Two upright plates carry the pivot of a seabed crawler's mast. They are held at the deck's edges and lean too easily sideways. Please design the brace between them.

Datum: deck top, on the centre line.
- The uprights' inner faces are 216 apart. Each has two 5.5 holes, 10 and 69 above the deck, on one vertical line.
- A pressure hull, 190 across, runs through the space with its axis 107 above the deck. Only its own clamps may locate it.
- Worst load: 120 N sideways at the pivot, 227 above the deck. Assume that one upright takes it all.

It works in sea water and sand. We need 12 a year.

The side load makes 120 × 0.227 = 27 N m at the deck. Across two screws 59 apart, that is about 460 N a screw.

I laser-cut the brace from 10 mm 6061-T6 plate. It is a flat outline, so it needs no tool. The plate stands on edge across the machine and fills the 216 between the uprights.

The screws enter its end edges. An M5 thread in 10 plate keeps 2.5 of metal on each side, and at 13.5 deep it sees under 10 MPa of shear.

A cut-out of 96 radius passes 1 mm clear of the hull, so the web cannot push it out of its clamps. What remains is a shallow U: 11 high under the hull, with a horn at each side. The horns end 79 above the deck, 10 over the upper screws.

CAD program (build123d, mm):

```python
"""Upright web. Drawn flat: x runs across the crawler and y up, with the deck's top at y = 176; it passes 1 clear of the hull."""

from build123d import *

PITCH = {3: 0.5, 4: 0.7, 5: 0.8, 6: 1, 8: 1.25, 12: 1.5, 20: 1.5}
BAR_H = 12
BAR_Z = 162
DECK_W = 216
DECK_T = 8
DECK_Z = BAR_Z + BAR_H / 2
DECK_TOP = DECK_Z + DECK_T
WEB_T = 10
WEB_SCREW_ZS = (186, 245)
HULL_D = 190
HULL_Z = 283
XP = (1, 0, 0)
ZP = (0, 0, 1)
DOWN = (Align.CENTER, Align.CENTER, Align.MAX)


def on(point, way=ZP, turn=0):
    """A place whose z points that way; on a level way its y points up, before it is turned."""
    across = Vector(XP) if abs(way[2]) > 0.999 else Vector(ZP).cross(Vector(way))
    return Plane(point, across, way).location * Rot(0, 0, turn)


def outline(*points, plane=Plane.XY):
    """A closed outline; a third number rounds that corner."""
    flat = [p[:2] for p in points]
    area = sum(a[0] * b[1] - a[1] * b[0] for a, b in zip(flat, flat[1:] + flat[:1]))
    with BuildSketch(plane) as sketch:
        Polygon(*(flat if area > 0 else flat[::-1]), align=None)
        for x, y, r in (p for p in points if len(p) > 2):
            fillet(sketch.vertices().sort_by_distance((x, y, 0))[0], r)
    return sketch.sketch


def mirrored(*points):
    """The right half of an outline, and its left half."""
    return [*points, *[(-p[0], *p[1:]) for p in points[::-1] if p[0]]]


def drilled(d, depth, places):
    with Locations(*places):
        Cylinder(d / 2, depth, align=DOWN, mode=Mode.SUBTRACT)


def tapped(d, depth, places):
    """A blind thread, with the tap drill's hole below it."""
    drilled(d, depth, places)
    drilled(round(d - PITCH[d], 1), depth + 3 * PITCH[d], places)


with BuildPart() as part:
    with BuildSketch():
        add(outline(*mirrored((DECK_W / 2, DECK_TOP), (DECK_W / 2, WEB_SCREW_ZS[1] + 10))))
        with Locations((0, HULL_Z)):
            Circle(HULL_D / 2 + 1, mode=Mode.SUBTRACT)
    extrude(amount=WEB_T)
    tapped(5, 13.5, [on((s * DECK_W / 2, z, WEB_T / 2), (s, 0, 0)) for s in (-1, 1) for z in WEB_SCREW_ZS])

result = part.part
```
